- Joins three legs, a raising column and its crank in a camera tripod used outdoors. 20,000 a year.
- Datum: column axis (Z up, Y back); leg hinges at Z 0.
- Hinges: 34 mm from the column axis, 120° apart, one at the back. Leg eyes 11.2 mm wide share 12 mm with two washers. Screws have a 6 mm shank and M5 tip, 37 mm under the head. 70 N a hinge.
- Column: 24 mm, with a front groove 5 mm wide and 2.7 mm deep. It slides but must not turn; 6.5 N m tips it. Its disc lands at Z 41.
- Crank shaft: across, at Y 17.6, Z 27.5; 8 mm, with a 5 mm tip. Keyed bush, 11 mm. Pinion 10.4 mm wide, 18.3 mm across. A 9 mm spring goes over the tip from the left and bears on the hub.
- Guide tube's stay: 11.6 mm wide, on a 4 mm cross pin at Y 17.5, Z -4.
- Column lock: M6 screw and 4.8 mm pad from the front, Z 26.

Legs, column and gear must line up with each other, so I put all their seats in one piece. At 20,000 a year that is an A380 die casting, powder coated, with the fits machined.

The bore runs the full 51 mm from the ears' underside to the top. The 6.5 N m then becomes a couple of about 127 N. A key 4.8 mm wide is left standing 1.2 mm into the bore for the column's groove, and the lock's pad passes through it.

Each leg sits between two ears, 40 mm over both, so its screw is held on both sides. One ear is reamed and sunk for the head. The other is reamed through its inner wall, about 2.6 mm thick, and tapped M5 in its outer one; a cored pocket parts the two.

The casting is cored from below around the column's boss, which leaves a 3 mm roof. The pinion's pocket opens the same way, 12.7 mm wide at its mouth, so the gear goes in from underneath and the stay fits below it.

The model, in build123d:

```python
"""Hub."""

from math import radians, tan
from build123d import *

DRAFT = 1
LEG_TURNS = (-30, 90, 210)
HINGE_R = 34
HINGE_D = 6
STAY_PIN_Y = 17.5
STAY_PIN_Z = -4
STAY_PIN_L = 40
HUB_R, HUB_W, HUB_BACK, HUB_TOP, HUB_WALL = 29, 55, 32, 41, 3
EAR_R, EAR_W, EAR_GAP, YOKE_FILLET, HINGE_SEAT = 10, 40, 12, 35, 17
EAR_POCKETS = ((11.75, 5.5, 15.5), (-10.2, 4, 13))  # middle, width and depth of the coring; narrow in the tapped ear, for a long thread
HUB_KNOB_Z = 26
COLUMN_D = 24
GROOVE_W, GROOVE_Y = 5, -9.3
STOP_PIN_D = 4
MODULE = 1.25
TEETH = 12
SHIFT = 0.3
RACK_PITCH_Y = 9.7
SHAFT_Y, SHAFT_Z = RACK_PITCH_Y + MODULE * (TEETH / 2 + SHIFT), 27.5
SHAFT_D = 8
SHAFT_TIP_D = 5
SPRING_D = 9
BUSH_SEAT_D = 11
BUSH_KEY_D = 3


def hole(at, along, d, depth, **more):
    return dict(at=tuple(at), along=tuple(along), d=d, depth=depth, **more)


def turned_by(angle, point):
    return tuple(Vector(point).rotate(Axis.Z, angle))


HUB_HOLES = [
    hole((0, 0, HUB_TOP), (0, 0, -1), 21.8, HUB_TOP + EAR_R),
    *[h for a in LEG_TURNS for h in (
        hole(turned_by(a, (HINGE_R, EAR_W / 2, 0)), turned_by(a, (0, -1, 0)), HINGE_D - 0.2, EAR_W / 2 + 10.5, ream=HINGE_D),
        hole(turned_by(a, (HINGE_R, -EAR_W / 2, 0)), turned_by(a, (0, 1, 0)), 4.2, EAR_W / 2, tap=5, tap_depth=17, countersink=8.5))],
    hole((0, -HUB_R, HUB_KNOB_Z), (0, 1, 0), 5, 23, tap=6, tap_depth=16),
    hole((HUB_W / 2, SHAFT_Y, SHAFT_Z + BUSH_SEAT_D / 2), (-1, 0, 0), BUSH_KEY_D, 5),
    hole((HUB_W / 2, SHAFT_Y, SHAFT_Z), (-1, 0, 0), BUSH_SEAT_D - 0.3, 14.5, ream=BUSH_SEAT_D),
    hole((HUB_W / 2, SHAFT_Y, SHAFT_Z), (-1, 0, 0), SHAFT_D + 0.5, HUB_W / 2),
    hole((HUB_W / 2, SHAFT_Y, SHAFT_Z), (-1, 0, 0), SHAFT_TIP_D - 0.2, 41, ream=SHAFT_TIP_D),
    hole((-HUB_W / 2, SHAFT_Y, SHAFT_Z), (1, 0, 0), SPRING_D + 1, 9),
    hole((-HUB_W / 2, STAY_PIN_Y, STAY_PIN_Z), (1, 0, 0), STOP_PIN_D - 0.2, STAY_PIN_L + 2, ream=STOP_PIN_D - 0.02),
]


def revolved(points, plane=Plane.XY, mode=Mode.ADD):
    """Revolves an outline of (radius, height) points about the plane's normal."""
    with BuildSketch(Plane(plane.origin, plane.x_dir, -plane.y_dir)) as outline:
        Polygon(*points, align=None)
    return revolve(outline.sketch, Axis(plane.origin, plane.z_dir), mode=mode)


def drill(holes):
    """Drilled, reamed, tapped and countersunk holes; threads stand at their major diameter."""
    for h in holes:
        plane, r, depth = Plane(h["at"], z_dir=h["along"]), h["d"] / 2, h["depth"]
        revolved([(0, 0), (r, 0), (r, depth), (0, depth + 0.6 * r)], plane, Mode.SUBTRACT)
        for d, length in (h.get("tap"), h.get("tap_depth")), (h.get("ream"), depth - 0.5):
            if d:
                revolved([(0, 0), (d / 2, 0), (d / 2, length), (0, length)], plane, Mode.SUBTRACT)
        if sink := h.get("countersink", 0) / 2:
            revolved([(0, 0), (sink, 0), (0, sink)], plane, Mode.SUBTRACT)


def lean(length, angle=DRAFT):
    return length * tan(radians(angle))


def hub_bore(stock=0):
    """The column's way through the hub, with the key that runs in its groove."""
    with BuildSketch() as bore:
        Circle(COLUMN_D / 2 + 0.1 - stock)
        with Locations((0, GROOVE_Y - 2.2 + stock)):
            Rectangle(GROOVE_W - 0.2 + 2 * stock, 4, mode=Mode.SUBTRACT)
    return bore.sketch


def yoke_blank():
    with BuildPart() as yoke:
        with BuildSketch(Plane.XY.offset(EAR_R)):
            with PolarLocations(0, 3, LEG_TURNS[0]):
                Rectangle(HINGE_R + EAR_R + 1, EAR_W, align=(Align.MIN, Align.CENTER))
            fillet(vertices().sort_by_distance((0, 0))[:3], YOKE_FILLET)
        extrude(amount=-2 * EAR_R, taper=DRAFT)
        with BuildSketch(Plane.XY.offset(EAR_R)):  # foot of the gear housing
            RectangleRounded(HUB_W - 1, HUB_BACK - HUB_WALL, 2, align=(Align.CENTER, Align.MIN))
        extrude(amount=-2 * EAR_R, taper=DRAFT)
    return yoke.part


def hub_casting():
    under, boss, deep = Plane.XY.offset(-EAR_R), COLUMN_D / 2 + 2.7, EAR_R + HUB_TOP - HUB_WALL
    with BuildPart() as hub:
        add(yoke_blank())
        for a in LEG_TURNS:
            with BuildSketch(Plane.XZ.rotated((0, 0, a))):
                with Locations((HINGE_R, 0)):
                    Rectangle(2 * EAR_R, 3 * EAR_R, align=(Align.MIN, Align.CENTER))
                    Circle(EAR_R, mode=Mode.SUBTRACT)
            extrude(amount=EAR_W / 2 + 1, both=True, mode=Mode.SUBTRACT)
        with BuildSketch(under):
            with PolarLocations(HINGE_R + 1, 3, LEG_TURNS[0]):
                Rectangle(26, EAR_GAP + 2 * lean(EAR_R))
        extrude(amount=2 * EAR_R, taper=DRAFT, mode=Mode.SUBTRACT)
        with BuildSketch(Plane.XY.offset(EAR_R)):
            Circle(HUB_R)
            Rectangle(HUB_W, HUB_BACK, align=(Align.CENTER, Align.MIN))
            fillet(vertices().group_by(Axis.Y)[-1], 4)
        extrude(amount=HUB_TOP - EAR_R, taper=DRAFT)
        fillet(hub.edges().group_by(Axis.Z)[-1], 0.8)
        with BuildPart(mode=Mode.SUBTRACT):  # coring round the column's boss
            with BuildSketch(under):
                Circle(HUB_R - HUB_WALL - 0.5)
            extrude(amount=deep, taper=1.2)
            with BuildSketch(under):
                RectangleRounded(43.5, HUB_BACK - 5.5, 2, align=(Align.CENTER, Align.MIN))
            extrude(amount=deep, taper=1.2)
            revolved([(0, -EAR_R), (boss, -EAR_R), (boss + lean(deep, 1.2), deep - EAR_R), (0, deep - EAR_R)], mode=Mode.SUBTRACT)
            for width, side in (17, Align.MIN), (8, Align.MAX):
                with BuildSketch(under):
                    Rectangle(width, HUB_BACK, align=(Align.CENTER, side))
                extrude(amount=deep, taper=-0.8, mode=Mode.SUBTRACT)
        with BuildSketch(under):  # pinion pocket
            with Locations((0, 19.1)):
                Rectangle(EAR_GAP + 0.7, 22.2)
        extrude(amount=deep, taper=1.2, mode=Mode.SUBTRACT)
        for y, width, depth in EAR_POCKETS:
            with BuildSketch(under):
                with PolarLocations(HINGE_R - 4, 3, LEG_TURNS[0]):
                    with Locations((0, y)):
                        RectangleRounded(18, width, width / 2 - 0.75)
            extrude(amount=depth, taper=2.5, mode=Mode.SUBTRACT)
        loft([under * hub_bore(0.3), Plane.XY.offset(HUB_TOP) * hub_bore(1.4)], mode=Mode.SUBTRACT)
    return hub.part


with BuildPart() as hub:
    add(hub_casting())
    extrude(hub_bore(), amount=HUB_TOP, both=True, mode=Mode.SUBTRACT)
    for a in LEG_TURNS:
        revolved([(0, 0), (5, 0), (5, 5), (0, 5)], Plane(turned_by(a, (HINGE_R, HINGE_SEAT, 0)), z_dir=turned_by(a, (0, 1, 0))), Mode.SUBTRACT)
    drill(HUB_HOLES)

result = hub.part
```
